Joins a waterjet's shaft to the drive shaft from the engine. Distances run forward from the front bearing's inner ring, which this part also has to clamp.

- Shaft seat 35 mm, with a parallel key 10 × 8 × 56 sunk 5 mm into the shaft, from 3.5 to 59.5 mm.
- A grease seal for a 50 mm diameter runs on the part from 4 to 12 mm.
- An M24 nut on the shaft presses a 44 mm washer against the part's front end, at 68.5 mm.
- The drive shaft's flange is 120 mm across and 11 mm thick, and meets the part at 66.5 mm. It has a 75 mm register 2.5 mm deep and eight holes for M10 × 25 bolts on a 101.5 mm circle. Inside the register, a 52 mm recess, 26 mm deep from the flange's face, takes washer, nut and shaft end.
- Peak torque 300 N·m; top speed 4,000 rpm.
- Bilge air and salt; 30 a year.

Running at 4,000 rpm, the two shafts must share one axis, so bore, pilot and flange face are all turned, and the seal track is ground true to the bore. Bare 316 bar would be too soft for that track: at 4,000 rpm the lip rubs at 10.5 m/s, which calls for about 55 HRC, and 316 bar has less than 20, so a groove would wear in and leak. The hub is therefore turned down to 49.9 mm from 2 to 14 mm, hard-chromed there and plunge-ground to a finished 50 mm, which leaves 0.05 mm of chrome at over 60 HRC, and no spiral to pump the grease out. The chrome's edge at the end chamfer is rounded and polished, because the lip slides over it when the part goes on. I still take 316 under it, because hard chrome has fine cracks that let salt air through to the metal.

The hub is 50 mm across, to suit the seal, and 68.5 mm long overall, so the nut clamps it hard against the bearing. The pilot is 74.97 mm and 2 mm high, and leaves 0.5 mm at the bottom of its register.

The flange is 14 mm thick: a 25 mm bolt through the 11 mm counterpart then fills its whole thread. Eight bolts share 300 N·m at 739 N each.

On the key, 300 N·m at a 17.5 mm radius is 17.1 kN. Over 46 mm of straight flank and 3 mm of height that is 124 MPa, which 316 bears. The broached keyway is 3.3 mm deep and leaves 3.6 mm of hub at its corners.

CAD program (build123d, mm):

```python
"""Coupling flange, drawn from its front end, with z toward the bearing: z = 68.5 is the brief's zero."""

import math
from build123d import *

SEAT_D = 35
KEY = (10, 8, 56)  # DIN 6885 A
BEARING_T = 22.75
BEARING_RIB = 15
THRUST_RING_Z = -622
THRUST_RING_T = 5
COUPLING_D = 120
COUPLING_HUB = 50  # finished size, with 0.05 of ground hard chrome on the seal's track
COUPLING_Z = -756
COUPLING_T = 16
PILOT_D, PILOT_H, COUPLING_PCD, COUPLING_BOLTS = 75, 2, 101.5, 8  # pilot and bolt circle of an ISO 7646 flange of 120


def sin(a):
    return math.sin(math.radians(a))


def cos(a):
    return math.cos(math.radians(a))


AFT_BEARING_Z = THRUST_RING_Z - THRUST_RING_T - BEARING_T
FRONT_BEARING_Z = AFT_BEARING_Z - BEARING_RIB
HUB_FACE_Z = FRONT_BEARING_Z - BEARING_T
DOWN = (Align.CENTER, Align.CENTER, Align.MAX)


def ring(pcd, count, start=0):
    return [(pcd / 2 * cos(start + k * 360 / count), pcd / 2 * sin(start + k * 360 / count)) for k in range(count)]


def bores(plane, points, d, depth):
    """Holes from a plane into the part at hand, against its normal."""
    with Locations(*[plane.location * Pos(*p) for p in points]):
        Cylinder(d / 2, depth, align=DOWN, mode=Mode.SUBTRACT)


def half_section(profile):
    """The sketch of a turned piece from (diameter, z) corners."""
    with BuildSketch(Plane.XZ) as section:
        Polygon(*[(d / 2, z) for d, z in profile], align=None)
    return section.sketch


HUB_KEYWAY = 3.3


def hub_keyway():
    with BuildSketch() as way:
        Rectangle(SEAT_D / 2 + HUB_KEYWAY, KEY[0], align=(Align.MIN, Align.CENTER))
    return way.sketch


COUPLING_LENGTH = HUB_FACE_Z - COUPLING_Z
PILOT = [(PILOT_D - 1.03, 0), (PILOT_D - 0.03, 0.5), (PILOT_D - 0.03, PILOT_H)]
COUPLING_OUTSIDE = [(COUPLING_D, PILOT_H), (COUPLING_D, COUPLING_T), (COUPLING_HUB, COUPLING_T), (COUPLING_HUB, COUPLING_LENGTH - 2), (COUPLING_HUB - 2, COUPLING_LENGTH)]
COUPLING_INSIDE = [(SEAT_D + 1, COUPLING_LENGTH), (SEAT_D, COUPLING_LENGTH - 0.5), (SEAT_D, 0)]
COUPLING_HOLES = ring(COUPLING_PCD, COUPLING_BOLTS, 180 / COUPLING_BOLTS)

with BuildPart() as coupling:
    revolve(half_section(PILOT + COUPLING_OUTSIDE + COUPLING_INSIDE), Axis.Z)
    extrude(hub_keyway(), COUPLING_LENGTH, mode=Mode.SUBTRACT)
    bores(Plane.XY.offset(COUPLING_T), COUPLING_HOLES, 10, COUPLING_T)

result = coupling.part
```
